- Foot of a floor-standing lifting arm; it spreads the column's load into a concrete floor.
- Datum: the column's axis. A steel tube, 241.3 outside and 231.8 inside, is welded upright on it.
- Four upright gussets, 4.76 thick, stand on the diagonals and reach out to a radius of 364.
- Overturning moment is 6.9 kN m, from any direction, as the arm turns endlessly.
- The floor may be drilled for M16 bonded anchors. It is not level, and the column must be set upright on site.
- Free floor: 800 × 800 mm. Dry hall.
- 60 a year.

The moment can come from any side, so the plate is a 700 mm square with the same anchor pattern on all four edges: two 20 mm holes, 180 apart and 312 from the centre. Taking the far edge as the pivot, the outer pair carries about 3.3 kN each (6.9 kN m × 662 / 1.40×10⁶ mm²), before the machine's weight helps.

It is laser-cut from 12.7 mm S235, which welds readily to the tube and gussets. Four M12 threads at 305 by 305 take levelling screws; they lie in the corners, beyond the gussets' toes. The plate's thickness gives each thread about one diameter of engagement. The screws only set the column upright: the gap that they leave under the plate must then be packed with non-shrink grout out to the edges, and the grout must harden before the anchors are tightened and the arm is mounted. Without it the plate stands on four 12 mm screw tips, which can crush the concrete, and the far edge is no pivot for the sum above. A 220 hole removes 3.8 kg inside the tube and stays clear of its wall. The corners have a 30 radius.

CAD program (build123d, mm):

```python
"""Base plate."""

from build123d import *

T13 = 12.7
BASE_T = T13
BASE_W, BASE_R = 700, 30
BASE_HOLE = 220
ANCHOR_OUT, ANCHOR_APART, ANCHOR_HOLE, JACK_OUT = 312, 180, 20, 305
JACK = 12


def pair(apart, centre=(0, 0), upright=False):
    return [(centre[0], centre[1] + s * apart / 2) if upright else (centre[0] + s * apart / 2, centre[1]) for s in (-1, 1)]


def flat(face, thickness, *holes):
    """A plate: its outline, and for each size of hole (diameter, centres)."""
    with BuildPart() as plate:
        with BuildSketch():
            add(face)
            for d, centres in holes:
                with Locations(*centres):
                    Circle(d / 2, mode=Mode.SUBTRACT)
        extrude(amount=thickness)
    return plate.part


def oblong(width, height, radius, thickness, *holes):
    with BuildSketch() as rim:
        RectangleRounded(width, height, radius)
    return flat(rim.sketch, thickness, *holes)


ANCHORS = [p for out in (-ANCHOR_OUT, ANCHOR_OUT) for p in pair(ANCHOR_APART, (0, out)) + pair(ANCHOR_APART, (out, 0), True)]
JACKS = [(x, y) for x in (-JACK_OUT, JACK_OUT) for y in (-JACK_OUT, JACK_OUT)]

result = oblong(BASE_W, BASE_W, BASE_R, BASE_T, (BASE_HOLE, [(0, 0)]), (ANCHOR_HOLE, ANCHORS), (JACK, JACKS))
```
